A hand lever lifts a spring-loaded plate inside a valve, and this bar links the two. Heights are from the plate's underside. The plate is 4.8 mm thick, with a central hole 4.4 mm across up to 2.8 mm and 3.2 mm across above that. A spud from the part below reaches up to 1.7 mm and must not be touched. The bar runs in a PTFE-lined bush, 3 mm in bore, from 7.3 to 13.3 mm.

The lever's pivot is a 1.5 mm coiled pin, square to the bar at 15.7 mm. Its fork is 3.3 mm wide and closed 2.4 mm above the pivot. Lifting takes up to 255 N, and a thumb pushing the raised lever too far can pull with 660 N. The lever should stay where it is put. The bar sees 80 °C, and we build 1,000 valves a year.

A 3 mm stem with a hole through it, pulled at 660 N, asks for a hard steel. I turn the bar from 420, cross-drill it soft, harden it to about 50 HRC and grind the stem and the press seat.

The lower end has a head 4.2 mm across and 0.8 mm thick. It pulls on the step in the plate and leaves 0.3 mm to the spud. Above it a 3.23 mm seat presses into the 3.2 mm hole and keeps the bar upright. The stem is 2.95 mm, so it slides in the bush.

The eye is the weakest section: about 2.6 mm² remain beside the hole, and 660 / 2.6 = 254 MPa is well within hardened 420. I drill it 1.5 mm, the pin's nominal size, so the coiled pin is tight and its friction holds the lever in place. The bar ends 1.7 mm above the pivot, inside the fork.

The part in CadQuery (millimetres):

```python
"""Retracting bar.

The solid stands on z = 0, the underside of its head, which is 2 mm above the plate's underside.
Sizes named *_z are heights from a level 4.2 mm below the plate's underside.
"""

import cadquery as cq

edge = 0.3  # edge break
face_z = 1.2
stem_size = 3
stem_play = 0.05
pad_t = 2
cushion_t = 1
plate_t = 4.8
bar_head_d = 4.2
bar_head_t = 0.8
bar_seat_d = 3.2
bar_grip = 0.03
head_hole_l = 2.8
pivot_d = 1.5
eye_top = 1.7
pivot_z = 19.9
plate_z = face_z + pad_t + cushion_t
bar_z = plate_z + head_hole_l - bar_head_t


def bar_outline():
    """(radius, z) from the head to the eye."""
    seat_r, r = (bar_seat_d + bar_grip) / 2, (stem_size - stem_play) / 2
    seat_top, top = plate_z + plate_t - bar_z, pivot_z + eye_top - bar_z
    return [(bar_head_d / 2, 0), (bar_head_d / 2, bar_head_t), (seat_r, bar_head_t), (seat_r, seat_top - edge), (r, seat_top), (r, top - edge), (r - edge, top)]


pivot_hole = (
    cq.Workplane("XZ", origin=(0, 0, pivot_z - bar_z))
    .circle(pivot_d / 2)
    .extrude(stem_size / 2, both=True)
)

bar = (
    cq.Workplane("XZ")
    .polyline([(0, 0), *bar_outline(), (0, bar_outline()[-1][1])])
    .close()
    .revolve(360, (0, 0, 0), (0, 1, 0))
    .cut(pivot_hole)
)

result = bar
```
